This part lifts the bow of a small ROV from under the roof of its plastic shell. It should give 3 N or more in sea water, at depths to 300 m (3.0 MPa).

Measure x aft along the roof's inner face from the shell's nose, y to starboard, and depth square to the roof. The part is fixed to that face.
- The roof's flat reaches 39 mm each side of the centre line at x = 46, and 61 mm at x = 174. Beyond that it curves down.
- A plug ahead reaches x = 44. A bulkhead starts at x = 176.
- To port of y = -25 and aft of x = 99 the roof is open for a junction block and its lead.
- The camera hull below leaves 47 mm of depth at x = 174, and more further forward.

Quantity: 30 a year.

Rigid foam of 250 kg/m³ stands the pressure, and a router cuts the block from slab in one outline. It is bonded to the roof, so it needs no fixings.

The outline follows the flat of the roof: 38 mm each side at x = 46, widening to 59 mm to starboard at x = 174. That keeps the whole top face in contact for the bond, clear of the curved edges. The port side steps in to y = -22 from x = 97 on, which leaves 3 mm to the edge of the junction block's opening.

The thickness is 44 mm, because the hull leaves only 47 mm at the aft end. All corners have 9 mm radii, so a 16 mm cutter can turn the inside corner of the step. The block holds 0.44 litres and lifts 0.44 x 0.775 x 9.81 = 3.3 N.

The part in FreeCAD (millimetres):

```python
"""Nose float."""

import FreeCAD as App
import Part
from FreeCAD import Vector

NOSE_FLOAT_PLAN, NOSE_FLOAT_T = [(46, -38), (97, -46), (97, -22), (174, -22), (174, 59), (46, 38)], 44  # x along the roof from the shell's nose


def nose_float_plan(z):
    points = [Vector(x, y, z) for x, y in NOSE_FLOAT_PLAN]
    return Part.Face(Part.makePolygon(points + points[:1]))


block = nose_float_plan(-NOSE_FLOAT_T).extrude(Vector(0, 0, NOSE_FLOAT_T))
corners = [e for e in block.Edges if e.BoundBox.ZLength > NOSE_FLOAT_T / 2]
block = block.makeFillet(9, corners)

result = block
Part.show(result)
```
